This part carries a robot arm on a café bench and takes in its supply cable. Heights are from the bench, angles from above.

- Bench: four M8 on a 152 mm circle at 45°, 135° and so on; two 8 mm pins on it at 0° and 180°.
- Arm: a bearing ring, 80 mm across, faces down at 103.7 mm. It has twelve M5 threads, 10 mm deep, on a 68 mm circle from 15°, and a 4 mm dowel at 30° standing 3.5 mm out.
- A housing 130 mm across turns above 105.2 mm; don't touch it. Its underside has a 115 mm mouth round the bearing ring, with a shaft seal in it from 105.7 mm up.
- A 30 mm cable bush with a 32 mm lip sits on the axis, under the bearing.
- Supply socket: M20 × 1.5, 28 mm seat, at 90° and 45 mm up.
- A 115 mm sealing cap closes the underside.
- A cover with a 140 mm slot slides round the part at 97 to 99 mm.
- Peak load: 204 N m of tilt, 204 N m of twist, 270 N of weight.
- Hosed down. 150 a year.

A solid blank would weigh 6.7 kg for a part of about 1.3 kg, so I have a bell sand cast round a core in A356, treated to T6, then turned all over and painted.

The sealing cap sets the 115 mm bore. A 128 mm body leaves 6 mm each side in the cover's slot and a 6.5 mm wall. Tilt puts less than 5 MPa on that wall, even across the socket hole, before the hole's local rise. The socket's seat is cut flat, which leaves 4.5 mm of wall, three turns of its thread.

The top is 8 mm thick, so M5 × 16 screws from below bite 8 mm. A close bore centres the part on the bearing ring. The dowel runs in a short slot that points at the axis, so it only sets the angle. The rim stops 0.7 mm under the turning housing.

The flange is 173 mm across and 12 mm thick, with clearance holes for the M8 and reamed ones for the pins.

The model, in CadQuery:

```python
"""Foot. z points up from the turning housing's lower edge, so the bench is at z = -105.2."""

import cadquery as cq

SHOULDER_HEIGHT = 169.2  # bench to the second axis
LEAD = 0.5  # lead-in chamfer
SEAM = 0.7  # gap between a housing and its output

neck_z = 64
dowel = 4
# output bearing
pilot, face = 80, -1.5  # inner ring: diameter, from
output_clear, output_count, output_pcd, output_start = 5.5, 12, 68, 15  # M5 output screws
deck = -9.5  # under the output screws' heads
deck_hole = 30

DOWEL_SLOT = 0.6  # beside a close pilot, a dowel's way is a slot this much longer than wide
BUSH_LIP = 1  # chamfer of an output's hole, in which the cable bush's lip lies
RECESS = 3  # width of the collar round the bearing ring
FOOT_FLANGE = (173, 12)
FOOT_BODY = 128
FOOT_BORE = 115
FOOT_BOLTS = (9, 4, 152, 45)  # clearance for M8, count, pitch circle, start
FOOT_PINS = (8.02, 2, 152, 0)  # for a round and a diamond pin in the bench
BASE_SOCKET_Z = 45
BASE_SOCKET_THREAD = (20, 1.5)
BASE_SOCKET_FACE = 28
FOOT_Z = neck_z - SHOULDER_HEIGHT
BASE_SOCKET = (0, FOOT_BODY / 2 - 2, FOOT_Z + BASE_SOCKET_Z)


def section(*corners):
    """Half section of a turned piece, from corners (diameter, z) or (diameter, z, chamfer)."""
    points = [cq.Vector(c[0] / 2, c[1]) for c in corners]
    outline = []
    for k, (corner, point) in enumerate(zip(corners, points)):
        if len(corner) == 3:
            for other in (points[k - 1], points[(k + 1) % len(points)]):
                outline.append(point + (other - point).normalized() * corner[2])
        else:
            outline.append(point)
    return cq.Workplane("XZ").polyline(outline).close()


def holes(z, depth, diameter, count, pcd, start):
    """A ring of holes, down from z."""
    return (
        cq.Workplane("XY", origin=(0, 0, z))
        .polarArray(pcd / 2, start, 360, count)
        .circle(diameter / 2)
        .extrude(-depth)
    )


flange = FOOT_Z + FOOT_FLANGE[1]
foot = section(
    # a hole for the cable bush and a recess on the bearing's inner ring
    (deck_hole, deck, LEAD),
    (deck_hole, face, BUSH_LIP),
    (pilot + 0.02, face),
    (pilot + 0.02, 0, LEAD),
    (pilot + 2 * RECESS, 0, 0.3),
    (pilot + 2 * RECESS, -SEAM),
    (FOOT_BODY, -SEAM, LEAD),
    (FOOT_BODY, flange, 3),
    (FOOT_FLANGE[0], flange, 1),
    (FOOT_FLANGE[0], FOOT_Z, 1),
    (FOOT_BORE, FOOT_Z, 1),
    (FOOT_BORE, deck, 4),
).revolve(360, (0, 0), (0, 1))

foot = foot.cut(holes(face, face - deck, output_clear, output_count, output_pcd, output_start))

# It points at the axis, so that the pilot alone centres the piece and the dowel only clocks it.
dowel_way = dowel + 0.02
dowel_slot = (
    cq.Workplane("XY", origin=(0, 0, face))
    .polarArray(output_pcd / 2, output_start + 180 / output_count, 360, 1)
    .slot2D(DOWEL_SLOT + dowel_way, dowel_way)
    .extrude(deck - face)
)
foot = foot.cut(dowel_slot)

foot = foot.cut(holes(flange, FOOT_FLANGE[1], *FOOT_BOLTS))
foot = foot.cut(holes(flange, FOOT_FLANGE[1], *FOOT_PINS))

socket = cq.Workplane("XZ", origin=BASE_SOCKET)
foot = foot.cut(socket.circle(BASE_SOCKET_FACE / 2).extrude(-5))
foot = foot.cut(socket.circle(BASE_SOCKET_THREAD[0] / 2).extrude(12))

result = foot
```
